Closes the open side of a small gear case and carries the blind end of its output shaft. Datum: the case's face, z = 0, positive into the case, on the shaft's axis.

- Case: bore 45 mm, 5.5 deep, with a 1.4 mm chamfer for an O-ring of 1 mm cord. Four M4 threads, 9 deep, stand at 33 by 43 mm. Outside, the case is a barrel of 51.6 mm with an 8.4 mm boss round each thread; draft takes 0.7 mm off both by the face, and the cover may not stand out past them.
- Bearing 6000 (outside 26, width 8): from z = 1 to 9. Shim rings of 0.1 to 0.5 mm, normally 0.3, go behind its outer ring to leave 0.05 of end play.
- The bearing's inner ring, 15.1 mm across, turns and may touch nothing.
- The gear's hub begins at z = 13.1.
- Outside, nothing may pass z = -7.5, screw heads included.
- Bearing load: 430 N radial, 90 N axial.
- Grease inside, hosed down outside.
- 3,000 a year.

The bearing has to line up with another one in the case, so seat and spigot matter most. The cover is die-cast in A380, and then seat, spigot and face are turned in one chucking, which keeps them on one axis.

The spigot is 44.97 mm, 5 mm long, and closes the O-ring's chamfer. The 26 mm seat starts at z = 0.65. That leaves 0.35 mm behind the bearing: the 0.3 shim and 0.05 of end play. An 18 mm pocket in the seat's floor clears the turning inner ring. At 430 N the seat bears 430 / (26 x 8) = 2 MPa, which is little for aluminium.

The hub round the bearing has a 2.75 mm wall. The ring between hub and spigot is cored out to a 3.5 mm floor, so the casting has no thick lump. The screw ears are 2.5 mm thick; a button head of 2.2 mm then ends at z = -4.7, inside the limit.

The part in build123d (millimetres):

```python
"""Side cover."""

import math
from dataclasses import dataclass
from build123d import *

PITCH = {2.5: 0.45, 3: 0.5, 4: 0.7, 5: 0.8, 12: 1, 16: 0.75}
CLEAR = {2.5: 2.7, 3: 3.4, 4: 4.5}
DRILL_POINT, MOUTH = 140, 0.3
CENTRE = [(0, 0)]


@dataclass
class Holes:
    """Like holes that go into a face. depth is that of the thread or the full diameter; head is a counterbore, and edge the chamfer of its mouth."""
    face: Plane
    at: list
    d: float
    depth: float
    kind: str = "drilled"
    through: bool = False
    head: tuple = None
    edge: float = 0

    @property
    def core(self):
        return self.d - PITCH[self.d] if self.kind == "tapped" else self.d

    @property
    def drilled_depth(self):
        return self.depth + (2 * PITCH[self.d] if self.kind == "tapped" and not self.through else 0)


def corners_of(width, height):
    return [(sx * width / 2, sy * height / 2) for sx, sy in ((1, 1), (-1, 1), (-1, -1), (1, -1))]


def front(z):
    return Plane.XY.offset(z)


CORE_DRAFT = 2
STOCK = 0.5
SLIP = 0.03
BARREL_D = 51.6
EAR_D = 8.4
EARS = corners_of(33, 43)
CASE_REGISTER = 45
SIDE_COVER_T, SIDE_EAR_T, SIDE_SPIGOT_L = 4, 2.5, 5
SIDE_COVER_BORE = [(18, -0.5), (18, 0.65), (26, 0.65), (26, 8.5), (27, 9)]
SIDE_COVER_HOLES = Holes(front(0), EARS, CLEAR[4], SIDE_EAR_T, through=True)


def broken(rows):
    """(radius, z) points of a turned outline, with its chamfers."""
    points = [Vector(row[0] / 2, row[1]) for row in rows]
    out = []
    for k, (row, p) in enumerate(zip(rows, points)):
        out += [p + (points[n % len(points)] - p).normalized() * row[2] for n in (k - 1, k + 1)] if len(row) > 2 else [p]
    return [(p.X, p.Y) for p in out]


def half_section(rows):
    with BuildSketch(Plane.XZ) as sketch:
        with BuildLine():
            Polyline(*broken(rows), close=True)
        make_face()
    return sketch.sketch


def bore(rows, plane=Plane.XY):
    """Cuts a stepped bore about the plane's z from the piece being built."""
    section = half_section([(0, rows[0][1]), *rows, (0, rows[-1][1])])
    revolve(plane * section, Axis(plane.origin, plane.z_dir), mode=Mode.SUBTRACT)


def drill(*patterns):
    """Cuts patterns of holes from the piece being built."""
    for h in patterns:
        if h.head:
            rows = [(h.head[0] + 2 * h.edge, 0), (h.head[0], -h.edge)] if h.edge else [(h.head[0], STOCK)]
            rows += [(h.head[0], -h.head[1]), (h.d, -h.head[1])]
        else:
            rows = [(h.d, 0)] if h.kind == "drilled" else [(h.d + 2 * MOUTH, 0), (h.d, -MOUTH)]
        rows += [(h.d, -h.depth)]
        if h.drilled_depth > h.depth:
            rows += [(h.core, -h.depth), (h.core, -h.drilled_depth)]
        point = 0 if h.through else h.core / 2 / math.tan(math.radians(DRILL_POINT / 2))
        with BuildPart(mode=Mode.PRIVATE) as hole:
            revolve(half_section([(0, rows[0][1]), *rows, (0, -h.drilled_depth - point)]), Axis.Z)
        add([h.face.location * Pos(x, y) * hole.part for x, y in h.at], mode=Mode.SUBTRACT)


def cones(points, d, tip, root, mode=Mode.ADD, draft=CORE_DRAFT, plane=Plane.XY):
    """Drafted round bosses or cores: d across at z = tip, growing toward z = root."""
    wide = d + 2 * abs(root - tip) * math.tan(math.radians(draft))
    with BuildPart(mode=Mode.PRIVATE) as cone:
        revolve(half_section([(0, tip), (d, tip), (wide, root), (0, root)]), Axis.Z)
    add([plane.location * Pos(x, y) * cone.part for x, y in points], mode=mode)


def spigot_cut(d, face, tip):
    """Turns a cast face and the spigot that stands on it, with a lead-in."""
    way = math.copysign(1, tip - face)
    rows = [(d, face), (2 * d, face), (2 * d, tip + way), (d - 3, tip + way), (d, tip - way * 0.5)]
    revolve(half_section(rows), Axis.Z, mode=Mode.SUBTRACT)


def barrel_outline(plane, less):
    """The outline of the case's barrel with its four screw bosses, smaller all round by less."""
    with BuildSketch(plane) as sketch:
        Circle(BARREL_D / 2 - less)
        with Locations(*EARS):
            Circle(EAR_D / 2 - less)
        fillet(sketch.vertices().filter_by(lambda v: abs(math.hypot(v.X, v.Y) + less - BARREL_D / 2) < 0.01 and abs(v.Y) > 1), 2.5 + less)
    return sketch.sketch


def cast_side_cover():
    with BuildPart() as piece:
        loft([barrel_outline(front(STOCK), 0.4), barrel_outline(front(-SIDE_EAR_T), 0.5)], ruled=True)
        cones(CENTRE, 44, -SIDE_COVER_T, -SIDE_EAR_T, draft=30)
        cones(CENTRE, CASE_REGISTER + 2 * STOCK, SIDE_SPIGOT_L, STOCK)
        cones(CENTRE, 39.5, -0.5, SIDE_SPIGOT_L, Mode.SUBTRACT, 3)
        cones(CENTRE, 31.5, SIDE_COVER_BORE[-1][1], -0.5)
        cones(CENTRE, 26 - 3 * STOCK, SIDE_COVER_BORE[2][1] + STOCK, 10, Mode.SUBTRACT)
        cones(CENTRE, SIDE_COVER_BORE[0][0], SIDE_COVER_BORE[0][1], 2, Mode.SUBTRACT, 3)
    return piece.part


with BuildPart() as piece:
    add(cast_side_cover())
    spigot_cut(CASE_REGISTER - SLIP, 0, SIDE_SPIGOT_L)
    bore(SIDE_COVER_BORE[2:])
    drill(SIDE_COVER_HOLES)

result = piece.part
```
